One worm closes both fingers of a robot's claw. It lies between two worm wheels, one on each finger's pivot. Lengths run forward from the plane of the pivots.

- Wheels: 18 teeth, module 1.5, 9 mm wide, axes 21.25 mm either side; cut for a right-handed single-start worm of 15.5 mm pitch diameter.
- Motor: face at -46, 3 N m, 20 rpm; shaft 6 mm, 18 mm long, with a 2 mm key. It must carry no thrust.
- Rear support: bronze bush, 10 mm bore, from -25 to -21, flanged in front.
- Front support: bronze block, 6 mm bore, from 16 to 26.
- Each finger needs 9.2 N m to grip; a load hanging on one finger puts 18 N m on its wheel.
- Fingers must hold with the motor off.
- Greased; some grit; 100 a year.

Gripping pushes the worm forward with 2 × 9.2 / 0.0135 = 1.36 kN. A shoulder in front of the thread passes this to the bronze block: on a ring from 6 to 11.5 mm it is 18 MPa. A second shoulder meets the rear bush's flange, with 0.1 mm of end play in all. The motor's shaft only floats in a keyed bore and feels no thrust.

I turn the worm from 42CrMo4, which can be induction hardened on the thread, and grind the two journals, 9.94 and 5.96 mm. At 5.5 degrees the lead lies below the greased friction angle of about 7, so the fingers should hold without power; under vibration this is to be tested.

The thread is 16 mm long and its ends are chamfered over 3 mm, so that it runs out blunt instead of in a thin edge. The keyway is slotted in a blind bore, so it ends in a 3.2 mm cross hole where the tool runs out, just behind the bush's running surface.

CAD program (CadQuery, mm):

```python
"""Grip worm."""

import math
import cadquery as cq

SLIP = 0.06
KEYWAY = {6: (2, 1)}  # DIN 6885: width, and depth in the hub
GRIP = {"module": 1.5, "worm": 15.5, "thread": 16}  # 9.2 N m at the stall, 18 with the rated lift on one finger
PRESSURE_ANGLE = 20
CLAW_MOTOR = {"shaft": 6, "out": 18}
CLAW_BUSH = (10, 12, 3, 1)
SPINDLE = (14, 124)
GRIP_MOTOR_Z = 100
FINGER_Z = 146
NOSE = (162, 172)

module, pitch_r, thread = GRIP["module"], GRIP["worm"] / 2, GRIP["thread"]
lead = math.pi * module


def groove_width(r):
    return lead / 2 + 2 * (r - pitch_r) * math.tan(math.radians(PRESSURE_ANGLE))


def grip_worm_blank():
    """Its thread is centred on z = 0, and chamfered so that it runs out blunt."""
    journal, nose = (CLAW_BUSH[0] - SLIP) / 2, 5.96 / 2
    start, rear = GRIP_MOTOR_Z + 4.5 - FINGER_Z, SPINDLE[1] + 1.05 - FINGER_Z
    front = NOSE[0] - 0.05 - FINGER_Z
    end = front + 8
    bore, tip = CLAW_MOTOR["shaft"] / 2, pitch_r + module
    neck = pitch_r - 1.25 * module - 0.125
    chamfer = 0.3
    profile = [
        (0, start + 17),
        (bore, start + 17),
        (bore, start),
        (journal - chamfer, start),
        (journal, start + chamfer),
        (journal, rear),
        (neck, rear),
        (neck, -thread / 2),
        (tip, 3 - thread / 2),
        (tip, thread / 2 - 3),
        (neck, thread / 2),
        (neck, front),
        (nose, front),
        (nose, end - chamfer),
        (nose - chamfer, end),
        (0, end),
    ]
    return cq.Workplane("XZ").polyline(profile).close().revolve(360, (0, 0), (0, 1))


def worm_thread(body):
    """Cuts a right-handed worm of one start; at z = 0 its groove faces +x."""
    root, over = pitch_r - 1.25 * module, pitch_r + module + 0.3
    groove = [(r, side * groove_width(r) / 2) for r, side in ((root, -1), (over, -1), (over, 1), (root, 1))]
    helix = cq.Wire.makeHelix(lead, lead, pitch_r)
    turn = cq.Workplane("XZ").polyline(groove).close().sweep(cq.Workplane(obj=helix), isFrenet=True)
    # The leads that the threading tool runs on each side of the worm's middle
    turns = math.ceil(thread / 2 / lead + 0.4)
    for k in range(-turns, turns):
        body = body.cut(turn.translate((0, 0, k * lead)))
    return body


def blind_keyway(body, d, z0, z1):
    """In a hub's bore, toward +x. It ends in a cross hole, where the slotting tool runs out."""
    width, depth = KEYWAY[d]
    slot = cq.Workplane("XY", origin=(0, 0, z0)).box(d / 2 + depth, width, z1 - z0, centered=(False, True, False))
    cross_hole = cq.Workplane("YZ", origin=(0, 0, z1)).circle((width + 1.2) / 2).extrude(2 * d)
    return body.cut(slot).cut(cross_hole)


worm = grip_worm_blank().rotate((0, 0, 0), (0, 0, 1), 45)
worm = worm_thread(worm)
worm = blind_keyway(worm, CLAW_MOTOR["shaft"], GRIP_MOTOR_Z - FINGER_Z, GRIP_MOTOR_Z + CLAW_MOTOR["out"] + 1 - FINGER_Z)

result = worm
```
